A quadcopter stands on four of these, 800,000 a year, and each also shows the light of a chip lamp of 2.0 x 1.25 x 0.8 mounted on top of it. In mm up from the ground on the rotor's axis, it passes through a 3.1 hole in a cup floor between z 4.7 and 6.0; above that the cup leaves a radius of 3.0, with three ledges 0.8 wide, one on the y axis and one 118° to each side of it, that reach in to radius 2.5, and the motor's rim, 5 inside and 6 outside, lies at z 10.5. The foot must neither drop out, push in nor turn when the aircraft lands or a finger pushes up on it with 10 N, and the lamp's and motor's leads have to get past.

Light and impact together point to clear polycarbonate, injection moulded. The 3.0 stem ends in a dome on the ground and tapers by 1° toward it for release.

A flange of 4.4 x 1.0 rests on the cup's floor and keeps the foot from dropping out. Two prongs rise from it to the motor's rim, so the foot can't push in, and no screw or glue holds it in the cup. Each prong is about 1.05 x 1.3 at its top. With 10 N on the foot that is 5 / 1.37 = 3.6 MPa in each. The rim supports only the prongs' outer edges, about 0.37 mm² of each, where the pressure is 5 / 0.37 = 14 MPa. Polycarbonate yields at about 60.

The prongs stand 3.3 apart at their roots, so the lamp fits between them and its leads leave at the open sides. They reach beyond the ledges' inner ends, which keeps the foot from turning more than about 3° either way: a ledge's inner corner stands 0.12 from a prong's side, 2.4 out from the axis. The gate lies on a prong, where its mark is hidden in the cup.

The model, in CadQuery:

```python
"""Foot."""

import math
import cadquery as cq

SIDES = (1, -1)
DRAFT = 1.0
POD_TOP = 26.3
POD_LID = 0.8
CUP_BOTTOM = 4.7
CUP_FLOOR = 6.0
FOOT_D, FLANGE_D, FLANGE_T = 3.0, 4.4, 1.0
PRONG_X, PRONG_HALF = (1.65, 2.8), 0.7  # flange and prongs trap the foot between the cup's floor and the motor
MOTOR_L = 15
MOTOR_Z = POD_TOP - POD_LID
MOTOR_END = MOTOR_Z - MOTOR_L


def lean(height, degrees=DRAFT):
    return abs(height) * math.tan(math.radians(degrees))


r, deck = FOOT_D / 2, CUP_FLOOR + FLANGE_T
tip = r - lean(CUP_BOTTOM - r)
foot = (
    cq.Workplane("XZ")
    .moveTo(0, 0)
    .threePointArc((tip * math.sqrt(0.5), tip * (1 - math.sqrt(0.5))), (tip, tip))
    .lineTo(r, CUP_BOTTOM)
    .lineTo(r, CUP_FLOOR)
    .lineTo(FLANGE_D / 2, CUP_FLOOR)
    .lineTo(FLANGE_D / 2, deck)
    .lineTo(0, deck)
    .close()
    .revolve(360, (0, 0), (0, 1))
)

# the prongs bear on the motor's rim, and the cup's ledges keep them from turning
prongs = (
    cq.Workplane("XY", origin=(0, 0, CUP_FLOOR))
    .pushPoints([(s * sum(PRONG_X) / 2, 0) for s in SIDES])
    .rect(PRONG_X[1] - PRONG_X[0], 2 * PRONG_HALF)
    .extrude(MOTOR_END - CUP_FLOOR, taper=0.6)
)

result = foot.union(prongs)
```
